This block joins a bridge's beam to its left leg. Measure x outward from the beam's end face, y rearward from its rail seats, z from its centre line.

- Beam: 66 deep, 124 high; M6 threads at (y, z) = (7, ±54) and (45, ±16).
- Leg top at z −62, x 0 to 43: M8 threads at x 9.5, y −32 and 56; a 6 mm dowel at y −22; a 25 mm cable bore at x 23, y 35.5.
- Two buffers with M4 studs at x 18, y −31, z ±15 stop a carriage with up to 2.6 kN in all.
- As they give, a motor coil runs 17 past the beam's end: 17 high from y −24 to −12, then a fin 5 high to y 28.
- An M4 screw with a locknut, at x 18, y −30, z 63.5, trips the carriage's limit switch.
- Covers: front bar on the plane y −40, sheet lip at y −44.5, sheet top at z 105.5; M4 screws at x 25.5, at z 0 and ±38 in the bar, z 82 and 92 in the lip, and y −20, 20, 60 and 100 on top. An end plate closes the outside at x 33; its M4 threads, at (y, z) = (−18, 88), (112, 88), (116, −38) and (−14, −15), take screws from inside.
- Indoors. Quantity: 25 a year.

One piece has to tie three directions together: the beam sideways, the leg below, and the covers around. I mill it from 6061 plate and drill it from the edges.

The outer 15 mm is a plate as large as the covers' outline, so they screw straight to its edges. The inner 18 mm follows the beam's section, with a foot 16 mm high reaching forward over the leg's front screw.

Four sunk M6 screws hold the beam. The buffers push outward ahead of them. Pivoting on the beam's rear edge, 2.6 kN loads each front screw with about 1.9 kN, against a preload of some 9 kN.

The rear M8 hole runs the full height, sunk 40 mm from the top. The dowel hole is a sliding fit, so the beam lifts off.

A notch 18 mm high lets the coil run in while the buffers give. An arch 27 mm wide over the leg's bore lets the cables turn into the beam.

CAD program (build123d, mm):

```python
"""Left end block: the right one, mirrored. Here x counts from the beam's middle, so the beam's end face lies at x = -396 and outward is -x; y and z are as in the brief."""

from math import radians, tan
from build123d import *

UP = (0, 0, 1)
DOWN = (0, 0, -1)
RIGHT = (1, 0, 0)
LEFT = (-1, 0, 0)
FRONT = (0, -1, 0)
BOTH = (-1, 1)
PITCH = {2: 0.4, 3: 0.5, 4: 0.7, 5: 0.8, 6: 1, 8: 1.25, 14: 1.5, 16: 2}  # M14 is a fine thread
TAP_DRILL = {2: 1.6, 3: 2.5, 4: 3.3, 5: 4.2, 6: 5, 8: 6.8, 14: 12.5, 16: 14}
CLEARANCE = {2: 2.4, 3: 3.4, 4: 4.5, 5: 5.5, 6: 6.6, 8: 9}
COUNTERBORE = {3: 6, 4: 7.5, 5: 9.5, 6: 11, 8: 14.5}
DRILL_POINT, LEAD_IN = 140, 0.3
PIN_SLIP = {3: 3.02, 6: 6.02}
SKIN = 1.5
FLOOR_Z = 52
PAN = 2
FRAME_Z = (FLOOR_Z + PAN, 660)
PAD_H = 35
GRANITE = (750, 750, 125)
GRANITE_Z = FRAME_Z[1] + PAD_H + GRANITE[2]
RAIL_X = 345
BRIDGE_Y = 70
LEG_Y = 26
LEG_BOLT_X = (60.5, 81)
LEG_BORE_Y = 23.5
LEG_PIN_Y, LEG_TOP_BOLT_Y = 34, 44
BEAM_Y, BEAM_Z = 84, 1194
CORE_L = 792
CORE_D = 66
CORE_H = 124
CORE_PORTS = [(y, j * z) for y, z in ((7, 54), (45, 16)) for j in BOTH]
END_X = 414
END_T = 15
COVER_Y = -46
COVER_TOP = 107
COVER_H = 105
COVER_T = 6
COVER_BOLT_X, COVER_BOLT_Z, LIP_BOLT_Z, TOP_BOLT_Y = END_X + END_T / 2, (-38, 0, 38), (82, 92), (-20, 20, 60, 100)
CHEEK_BOLTS = [(-18, 88), (112, 88), (116, -38), (-14, -15)]
X_TRIP_AT = (-30, 63.5)
X_BUFFERS = [(-31, -15), (-31, 15)]
FIN_NOTCH = (34, 18)
LEG_TO_BEAM = Vector(RAIL_X, BRIDGE_Y - BEAM_Y, GRANITE_Z - BEAM_Z)


def side(x):
    """A sketch plane in y and z, which extrudes to the right."""
    return Plane.YZ.offset(x)


def at_x(x, spots):
    return [(x, y, z) for y, z in spots]


def facing(spot, way):
    return Plane(origin=spot, z_dir=way).location


def about(width, middle=0):
    return middle - width / 2, middle + width / 2


def span(u, v, r=0, mode=Mode.ADD):
    """A rectangle in the open sketch, between two pairs of bounds."""
    with Locations((sum(u) / 2, sum(v) / 2)):
        size = abs(u[1] - u[0]), abs(v[1] - v[0])
        RectangleRounded(*size, r, mode=mode) if r else Rectangle(*size, mode=mode)


def outline(corners, mode=Mode.ADD):
    """A polygon in the open sketch; a third number rounds that corner."""
    face = Face(Wire.make_polygon([c[:2] for c in corners]))
    for u, v, r in (c for c in corners if len(c) > 2 and c[2]):
        face = face.fillet_2d(r, [face.vertices().sort_by_distance((u, v, 0))[0]])
    add(face if face.normal_at().Z > 0 else -face, mode=mode)


def turned(*profile):
    """A solid of revolution about z from (radius, z) corners."""
    points = [(r, 0, z) for k, (r, z) in enumerate(profile) if (r, z) != profile[k - 1]]
    return Solid.revolve(Face(Wire.make_polygon(points)), 360, Axis.Z)


def sink(spots, way, *profile):
    """Cuts one hole at each spot; way points out of the face, and the profile is (diameter, depth)."""
    with Locations(*[facing(spot, way) for spot in spots]):
        add(turned((0, 0), *[(d / 2, -depth) for d, depth in profile], (0, -profile[-1][1])), mode=Mode.SUBTRACT)


def point(d, depth):
    return (d, depth), (0, depth + d / 2 / tan(radians(DRILL_POINT / 2)))


def tapped(spots, way, m, depth, blind=True):
    runout = [(TAP_DRILL[m], depth), *point(TAP_DRILL[m], depth + 2 * PITCH[m])] if blind else []
    sink(spots, way, (m, 0), (m, depth), *runout)


def cleared(spots, way, m, depth, sunk=0):
    head = [(COUNTERBORE[m], 0), (COUNTERBORE[m], sunk)] if sunk else []
    sink(spots, way, *head, (CLEARANCE[m], sunk), (CLEARANCE[m], depth))


def reamed(spots, way, d, depth, blind=True):
    pilot = round(d - 0.2, 1)
    runout = [(pilot, depth), *point(pilot, depth + 1)] if blind else []
    sink(spots, way, (d + 2 * LEAD_IN, 0), (d, LEAD_IN), (d, depth), *runout)


def beam_bolts():
    """Where the right end block is bolted and pinned to its leg: front, pin, rear."""
    return [(LEG_TO_BEAM.X + LEG_BOLT_X[0], LEG_TO_BEAM.Y + LEG_Y + y) for y in (-LEG_TOP_BOLT_Y, -LEG_PIN_Y, LEG_TOP_BOLT_Y)]


def make_right_end_block():
    """Joins core and leg, and carries the covers."""
    x0, x1, low, y, top = CORE_L / 2, END_X + END_T, -CORE_H / 2, COVER_Y + SKIN, COVER_TOP - SKIN
    (near, pin, far), seat = beam_bolts(), COVER_Y + COVER_T
    with BuildPart() as block:
        with BuildSketch(side(END_X)):
            outline([(seat, low), (126, low), (140, -43), (140, 84), (123, top), (y, top, 3), (y, COVER_H / 2 + 11), (seat, COVER_H / 2 + 3, 8.5)])
        extrude(amount=END_T)
        with BuildSketch(side(x0)):
            outline([(seat, low), (CORE_D + 2, low), (CORE_D + 2, -low, 3), (0, -low, 3), (0, low + 16, 8.5), (seat, low + 16)])
            span((-FIN_NOTCH[0], FIN_NOTCH[0]), about(FIN_NOTCH[1]), 8.5, Mode.SUBTRACT)  # the coil runs in while the buffers give
        extrude(amount=END_X - x0)
        with BuildSketch(side(x0)):  # cable arch over the leg's bore
            span(about(27, far[1] - LEG_TOP_BOLT_Y + LEG_BORE_Y), about(72, low), 8.5)
        extrude(amount=x1 - x0, mode=Mode.SUBTRACT)
        cleared(at_x(x1, CORE_PORTS), RIGHT, 6, x1 - x0, 6.5)
        cleared(at_x(END_X, CHEEK_BOLTS), LEFT, 4, END_T)
        tapped(at_x(END_X, X_BUFFERS), LEFT, 4, 7)
        tapped([(END_X, *X_TRIP_AT)], LEFT, 4, END_T, blind=False)
        cleared([(*near, low)], DOWN, 8, 16)
        cleared([(*far, -low)], UP, 8, CORE_H, 40)
        reamed([(*pin, low)], DOWN, PIN_SLIP[6], 9)
        tapped([(COVER_BOLT_X, seat, z) for z in COVER_BOLT_Z] + [(COVER_BOLT_X, y, z) for z in LIP_BOLT_Z], FRONT, 4, 8)
        tapped([(COVER_BOLT_X, v, top) for v in TOP_BOLT_Y], UP, 4, 8)
    return block.part


piece = make_right_end_block()

with BuildPart() as other:
    add(mirror(piece, about=Plane.YZ, mode=Mode.PRIVATE))

result = other.part
```
